A gripper's case is open at its rear. Design the piece that closes it and mounts it on a robot's last joint.

Datum: the joint's output face, x toward the gripper.

- Output: a 24 mm pilot, 1 mm high, with a hollow centre, on whose end the piece rests; four M2.5 threads on a 19 mm circle, at 45° to y and z, from 10 to 14 mm behind the datum; one 2 mm dowel on the same circle, at z = −9.5 mm when the joint stands at 0°.
- The joint turns ±150°, and must be stopped at ±153°. A fixed 3 mm pin stands at y = −20.5 mm, and reaches x = 3.
- Case: 44 mm wide (y) and 38 mm high inside, rear edge at x = 3.5. M2.5 screws come through its sides at x = 7, z = ±12, and through its lid, on the +z side, at x = 7, y = ±15.
- A 3.4 mm cable passes the centre. Its earth core ends here on an M2 screw.
- Peak torque is 7.5 N m.
- 60 a year.

The piece is a flange, a lid and an end stop at once. I mill it from 6061-T6.

The block, 43.9 × 37.9 × 7 mm, fills the case's opening, and has the six M2.5 threads for the case in its edges. At the opening's full 44 × 38 mm it would have no play and could jam. The side threads are 6 mm deep. The lid's two, if as deep, would cut 0.3 mm into the ends of the side threads at z = 12. Their holes are only 5 mm deep, which leaves 0.7 mm of metal between them and is enough, as the lid's screws reach 3 mm into the block. On the joint's side stands a round hub, 44 mm across and 3.5 mm high.

The stop is cut into the hub: an arc-shaped track, 3.6 mm wide, in which the pin travels 306°. The track runs out over the rim and leaves one block, whose two ends stop the pin. At 7.5 N m it meets 7,500/20.5 = 366 N, or 41 MPa on 3 × 3 mm.

The output's screws are sunk deep, with their heads 3 mm in front of the datum. Screws of 16 mm then engage 3 mm of thread, and 2 mm of metal lie under each head.

A recess fits the pilot and rests on its end. A 10 mm hole passes the cable, and a tapped M2 hole beside it takes the earth core.

The part in CadQuery (millimetres):

```python
"""Tool plate. x = 0 lies on the block's rear face, 3.5 mm in front of the brief's datum."""

import math
import cadquery as cq

HUB_Z = 5
NOSE_H = 1
CLEAR = {2: 2.4, 2.5: 2.9, 3: 3.4, 4: 4.5}  # clearance holes
COUNTERBORE = {2: 4.3, 2.5: 5, 3: 6}


def circle_of(d, count, start=0):
    return [at_angle(d / 2, start + 360 * k / count) for k in range(count)]


def at_angle(r, degrees):
    return r * math.cos(math.radians(degrees)), r * math.sin(math.radians(degrees))


FRAME_47 = dict(count=4, screw=2.5, out_pcd=19, nose=24)
FORE_SEAT = 8
RANGES = {"A6": [-150, 150]}
OVERRUN = 3
STOP_PLAY = 0.3
STOP_HUB = (44, 3.5)
STOPS = {axis: (low - OVERRUN, high + OVERRUN) for axis, (low, high) in RANGES.items()}
WRIST_STOP = (20.5, 3)
CLAW_W = 48
CLAW_H = 44
CLAW_SIDE = 2
CLAW_FLOOR = 3
TOOL_PLATE_T = 7
TOOL_PLAY = 0.1  # of the block in the case's opening, across and high
CLAW_THREAD = 6
CLAW_LID_THREAD = 5  # it ends clear of the side threads
CLAW_SIDE_SCREWS, CLAW_LID_SCREWS = (-12, 12), [(3.5, -15), (3.5, 15)]
TOOL_TAG = (0, 15)  # where the bonding core ends on the tool plate
CENTRE = [(0, 0)]


def stop_track(body, stop, start, end, depth):
    """The arc-shaped track in which a stop pin travels between two angles of that face."""
    r, pin = stop
    short = math.degrees(STOP_PLAY / r)
    start, end = start + short, end - short
    middle = (start + end) / 2
    half = pin / 2 + STOP_PLAY
    start_tip = tuple(a + b for a, b in zip(at_angle(r, start), at_angle(half, start - 90)))
    end_tip = tuple(a + b for a, b in zip(at_angle(r, end), at_angle(half, end + 90)))
    return (
        body.moveTo(*at_angle(r - half, start))
        .threePointArc(at_angle(r - half, middle), at_angle(r - half, end))
        .threePointArc(end_tip, at_angle(r + half, end))
        .threePointArc(at_angle(r + half, middle), at_angle(r + half, start))
        .threePointArc(start_tip, at_angle(r - half, start))
        .close()
        .cutBlind(-depth)
    )


CLAW_IN = (CLAW_W / 2 - CLAW_SIDE, CLAW_H / 2 - CLAW_FLOOR)  # half the room inside, across and high
TOOL_HALF = [room - TOOL_PLAY / 2 for room in CLAW_IN]  # half the block, across and high
TOOL_FACE = cq.Plane((TOOL_PLATE_T, 0, 0), (0, 0, 1), (1, 0, 0))
TOOL_HUB = cq.Plane((-STOP_HUB[1], 0, 0), (0, 1, 0), (-1, 0, 0))

hub = (
    cq.Workplane(TOOL_HUB)
    .circle(STOP_HUB[0] / 2)
    .extrude(-STOP_HUB[1])
    .pushPoints(CENTRE)
    .hole(FRAME_47["nose"], NOSE_H)
    .faces("<X")
    .edges(cq.selectors.RadiusNthSelector(0))
    .chamfer(0.3)
)
hub = stop_track(hub, WRIST_STOP, *(180 + a for a in STOPS["A6"]), STOP_HUB[1])

through = TOOL_PLATE_T + STOP_HUB[1]
screw = FRAME_47["screw"]
out_screws = circle_of(FRAME_47["out_pcd"], FRAME_47["count"], 180 / FRAME_47["count"])
dowel = at_angle(FRAME_47["out_pcd"] / 2, 180)

plate = (
    cq.Workplane("XY")
    .box(TOOL_PLATE_T, 2 * TOOL_HALF[0], 2 * TOOL_HALF[1])
    .translate((TOOL_PLATE_T / 2, 0, 0))
    .union(hub)
    .copyWorkplane(cq.Workplane(TOOL_FACE))
    .pushPoints(CENTRE)
    .hole(10)
    .pushPoints(out_screws)
    .cboreHole(CLEAR[screw], COUNTERBORE[screw], through + HUB_Z - FORE_SEAT)
    .pushPoints([dowel])
    .hole(2)
    .pushPoints([TOOL_TAG])
    .hole(2, CLAW_THREAD)
    .copyWorkplane(cq.Workplane("XY", origin=(0, 0, TOOL_HALF[1])))
    .pushPoints(CLAW_LID_SCREWS)
    .hole(2.5, CLAW_LID_THREAD)
)
for way in (-1, 1):
    side = cq.Plane((0, way * TOOL_HALF[0], 0), (1, 0, 0), (0, way, 0))
    plate = (
        plate.copyWorkplane(cq.Workplane(side))
        .pushPoints([(TOOL_PLATE_T / 2, z) for z in CLAW_SIDE_SCREWS])
        .hole(2.5, CLAW_THREAD)
    )

result = plate
```
